Our oil mist collector hangs from four 3/8 in rods, two on each side. We need the bracket that joins one pair of rods to the cabinet's side wall.

The wall is flat, upright and 457 mm deep. It offers two M10 threads on one level, 381 mm apart and centred on its depth. Take their line and the wall's outer face as datum. The cabinet's cap begins 28 mm above that line and stands 1.5 mm out from the wall, and the rods must pass it. The rods are upright, 330 mm apart and centred too. A nut and washer under each must be reachable with a spanner.

With wet filters and hose, one side carries 500 N, shared by its two rods. People work close by, in an oily shop. Each machine takes two, so 600 a year.

An angle does this job with one bend: a 42 mm foot flat on the wall and a 38 mm leg standing out from the foot's top edge. The leg's top is 21 mm above the bolts, which leaves 7 mm under the cap.

The rod holes are 11 mm, 330 apart and 22 mm from the wall. There a rod clears the cap by some 16 mm, and its nut clears the bend.

Each rod pulls 250 N. The foot bends most just below the fold: 250 × 20.5 / (40 × 3² / 6) = 85 MPa, counting 40 mm of its length. In 2 mm sheet it would be over 190 MPa, too much for soft DX51D, so I use 3 mm, laser cut, bent and powder coated.

The bolt holes are 12 mm, so that M10 bolts find both threads. The leg's outer corners are cut off by 12 mm, since people pass there.

The part in build123d (millimetres):

```python
"""Hanger, drawn lying on its foot: x runs up the wall from the bolts' line, z out from the wall's outer face."""

from build123d import *

T3 = 3
HANGER_L = 406
HANGER_FOOT = 42
HANGER_LEG = 38
HANGER_CORNER = 12
HANGER_BOLTS, HANGER_RODS, HANGER_HOLE = 381, 330, 11
FROM_X = (Align.MIN, Align.CENTER)
CUT = Mode.SUBTRACT


def flange(edge, toward, length, height, t, angle=90, leg=None):
    """A flange that starts at the middle of a sheet's edge; a negative angle folds it down."""
    axis = Axis((0, 0, 2 * t), (0, -1, 0)) if angle > 0 else Axis((0, 0, -t), (0, 1, 0))
    with BuildPart() as p:
        with BuildSketch(Plane.YZ):
            Rectangle(length, t, align=(Align.CENTER, Align.MIN))
        revolve(axis=axis, revolution_arc=abs(angle))
        add(Box(height - 2 * t, leg or length, t, align=(*FROM_X, Align.MIN), mode=Mode.PRIVATE).rotate(axis, abs(angle)))
    return Pos(*edge) * Rot(Z=toward) * p.part


with BuildPart() as p:
    with BuildSketch():
        with Locations((-T3, 0)):
            Rectangle(HANGER_FOOT - 2 * T3, HANGER_L)
        with GridLocations(0, HANGER_BOLTS, 1, 2):
            Circle(HANGER_HOLE / 2 + 0.5, mode=CUT)
    extrude(amount=T3)
    add(flange((HANGER_FOOT / 2 - 2 * T3, 0), 0, HANGER_L, HANGER_LEG, T3))
    chamfer(p.edges().filter_by(Axis.X).group_by(Axis.Z)[-1], HANGER_CORNER)
    with BuildSketch(Plane.YZ), Locations((0, HANGER_LEG / 2 + T3)), GridLocations(HANGER_RODS, 0, 2, 1):
        Circle(HANGER_HOLE / 2)  # for 3/8 in hanging rods
    extrude(amount=HANGER_FOOT, mode=CUT)

result = p.part
```
